In each resistor tier of a surge filter, six upright ceramic slabs hang on two level M6 glass-epoxy rods between two steel channels. This part sits on a rod and holds the outermost slab 65 mm from the channel's web, face to face. Slab and web both have 6.6 mm holes for the rod.

During a surge, slab and channel differ by up to 38 kV for some microseconds. If a capacitor shorts, the slab warms by an estimated 280 K in 0.1 s. On a lorry the row of slabs, about 7 kg, pushes along the rods at 0.5 g. In one of its places an earthed copper bar passes with its edge 11 mm from the rod's axis.

The tier stands in a ventilated outdoor cabinet, -25 to 40 C. Each filter takes nine, so we need 360 a year.

It must insulate and also touch a slab that can become 280 K hotter in a tenth of a second. That rules out ordinary plastics, so I use steatite.

The shape is a plain tube, 65 mm long, which suits extrusion. Firing shrinkage scatters, and the length places the slabs, so both ends are ground after firing.

The bore is 6.5 mm, which slides over the M6 rod. With 12 mm outside, the tube bears on a ring 2.7 mm wide round the 6.6 mm holes, and stays 5 mm from the earthed bar. Its section is 80 mm². If one spacer took the whole row's push, it would see 7 × 0.5 × 9.81 / 80 = 0.4 MPa, which is little for a ceramic in compression.

Along its length the surge puts 38 kV / 65 mm = 0.58 kV/mm. It is left unglazed.

The model, in CadQuery:

```python
"""End spacer."""

import cadquery as cq

TIER_WEB_X = 170
SLABS = 6
SLAB_PITCH = 40
SLAB_T = 10
SLAB_X = [(i - (SLABS - 1) / 2) * SLAB_PITCH for i in range(SLABS)]
SLAB_FACE = SLAB_X[-1] + SLAB_T / 2
STEATITE_TUBE = (6.5, 12)
END_SPACER_L = TIER_WEB_X - SLAB_FACE


def ring(inside, outside, height):
    return cq.Workplane("XY").circle(outside / 2).circle(inside / 2).extrude(height)


result = ring(*STEATITE_TUBE, END_SPACER_L)
```
